Inside a robot's forearm, one piece has to hold two identical drives and the two prongs of the wrist; we need 200 a year, the same for both arms. From the forearm twist drive's output face, on the forearm's axis, that drive seats 26 mm down and its body ends 51 mm down. The second drive, which works the wrist by a belt, has its axis fore and aft 80.5 mm down and seats 4 mm behind the forearm's axis, output to the rear. Each drive has a 56 mm flange, a 42 mm body and four M3 screws on a 49 mm circle. The prongs' inner faces lie 31 mm ahead and behind, with four M4 screws each, 9 mm apart, 120 mm down. A 3.5 mm cable passes down to the wrist on the front side, in a rubber grommet for an 8.5 mm hole, and two covers take M3 screws 30 mm down, 9 mm either side, in faces 29 mm ahead and 30 mm behind. The payload bends the piece with 17 N m at the second drive's axis, and the belt pulls that drive towards the wrist with up to 630 N, 43 mm behind the forearm's axis. Indoors, dry.

The two drives stand at right angles, and the second must keep its distance from the wrist, or the belt loses its tension. One milled piece of 7075 holds all three places: a flat ring on top, an upright plate below it and a cross bar at the end.

Ring and plate are both 8 mm thick and bored 42 mm for the drive bodies. The plate is 58 mm wide, so only two strips of 8 × 8 mm remain beside the second drive. The belt's 630 N, 43 mm behind the plate's middle, adds up to 27 N m to the payload's 17. Without counting on the drive's housing for help, 44 N m over their 171 mm³ is about 260 MPa. 7075 plate this thick yields at some 450 MPa, so the payload's share of 100 MPa may still grow nearly threefold in a shock. A thicker block joins plate and ring around the first drive's body.

The bar is 62 mm long fore and aft, so its ends are the prongs' seats, and 14 mm high for the M4 threads. An 8.5 mm hole through it, 15 mm ahead of the axis, passes the cable.

The model, in CadQuery:

```python
"""Forearm frame."""

import cadquery as cq

FOREARM = 246

# The wrist drive. Its output face is z = 0; depths run back from there.
DRIVE_D = 56  # over gear and flange
CIRCLE = 49  # of the mounting screws
SCREW = 3
COUNT = 4
BODY = 42  # motor housing
BEARING_W = 4
PROUD = 4
RING = 8
SPLINE = 6
FLANGE = 3
LENGTH = 51
SEAT = PROUD + RING + SPLINE + BEARING_W + 1 + FLANGE

PITCH = {3: 0.5, 4: 0.7}
SMALL_HOLE = 8.5
BRIDGE_END = -53
FORE_HOLE_Y = -15
FORE_RING_T, BELT_OUT, BELT_CENTRES, BAR_TOP, BAR_END = 8, 30, 112.5, -166, -180
BELT_Z = BELT_CENTRES - FOREARM
PRONG_Y = 31
PRONG_X = 19
PRONG_SCREWS = (-13.5, -4.5, 4.5, 13.5)
FORE_RING = BRIDGE_END - SEAT
BELT_RING = BELT_OUT - SEAT


def tapped(xs, y, z, m, depth):
    """Blind threads from the face at y towards the middle, with the tap drill's run-out under them."""
    way = 1 if y > 0 else -1
    spots = cq.Workplane("XZ", origin=(0, y, z)).pushPoints([(x, 0) for x in xs])
    thread = spots.circle(m / 2).extrude(way * depth)
    drill = (
        cq.Workplane("XZ", origin=(0, y, z))
        .pushPoints([(x, 0) for x in xs])
        .circle(round(m - PITCH[m], 1) / 2)
        .extrude(way * (depth + 2 * PITCH[m]))
    )
    return thread.union(drill)


def drive_seat(plane, origin, depth):
    """A bracket's bore and threads for a drive's housing."""
    bore = cq.Workplane(plane, origin=origin).circle(BODY / 2).extrude(depth)
    screws = (
        cq.Workplane(plane, origin=origin)
        .polarArray(CIRCLE / 2, 180 / COUNT, 360, COUNT)
        .circle(SCREW / 2)
        .extrude(depth)
    )
    return bore.union(screws)


def make_forearm_frame():
    """Ring round the forearm drive, ring round the belt drive, and the bar for the prongs.

    The origin is on the elbow's axis, 53 mm above the forearm twist drive's output face; z runs up, y to the rear.
    """
    r, under = DRIVE_D / 2, FORE_RING - FORE_RING_T

    half = [(r + 1, under + 1), (r + 1, -148), (PRONG_X, BAR_TOP + 2), (PRONG_X, BAR_END)]
    belt_ring = (
        cq.Workplane("XZ", origin=(0, BELT_RING, 0))
        .polyline(half + [(-x, z) for x, z in reversed(half)])
        .close()
        .extrude(FORE_RING_T)
    )
    for z, radius in ((-148, 20), (BAR_TOP + 2, 6)):
        corners = cq.selectors.BoxSelector((-r - 2, -10, z - 0.5), (r + 2, 10, z + 0.5))
        belt_ring = belt_ring.edges("|Y").edges(corners).fillet(radius)

    web_end = BELT_Z + r + 0.5
    web = cq.Workplane("XY", origin=(0, 0, web_end)).box(
        2 * (r + 1), 22, under + 1 - web_end, centered=(True, True, False)
    )
    bar = cq.Workplane("XY", origin=(0, 0, BAR_END)).box(
        2 * PRONG_X, 2 * PRONG_Y, BAR_TOP - BAR_END, centered=(True, True, False)
    )
    fore_ring = (
        cq.Workplane("XY", origin=(0, -r - 1, under))
        .box(2 * (r + 1), BELT_OUT + r + 1, FORE_RING_T, centered=(True, False, False))
        .edges("|Z and <Y")
        .fillet(17.9)
        .edges("|Z and >Y")
        .fillet(17)
    )
    frame = belt_ring.union(web).union(bar).union(fore_ring)

    for y in (BELT_OUT, -r - 1):
        frame = frame.cut(tapped((9, -9), y, FORE_RING - FORE_RING_T / 2, 3, 6.5))

    frame = frame.cut(drive_seat("XY", (0, 0, FORE_RING), -FORE_RING_T))
    frame = frame.cut(
        cq.Workplane("XY", origin=(0, 0, FORE_RING)).circle(BODY / 2).extrude(-(LENGTH - SEAT + 1))
    )
    frame = frame.cut(drive_seat("XZ", (0, BELT_RING, BELT_Z), FORE_RING_T))

    # cable way
    frame = frame.cut(
        cq.Workplane("XY", origin=(0, FORE_HOLE_Y, BAR_END))
        .circle(SMALL_HOLE / 2)
        .extrude(BAR_TOP - BAR_END)
    )
    for way in (1, -1):
        frame = frame.cut(tapped(PRONG_SCREWS, way * PRONG_Y, (BAR_TOP + BAR_END) / 2, 4, 8.5))
    return frame


result = make_forearm_frame()
```
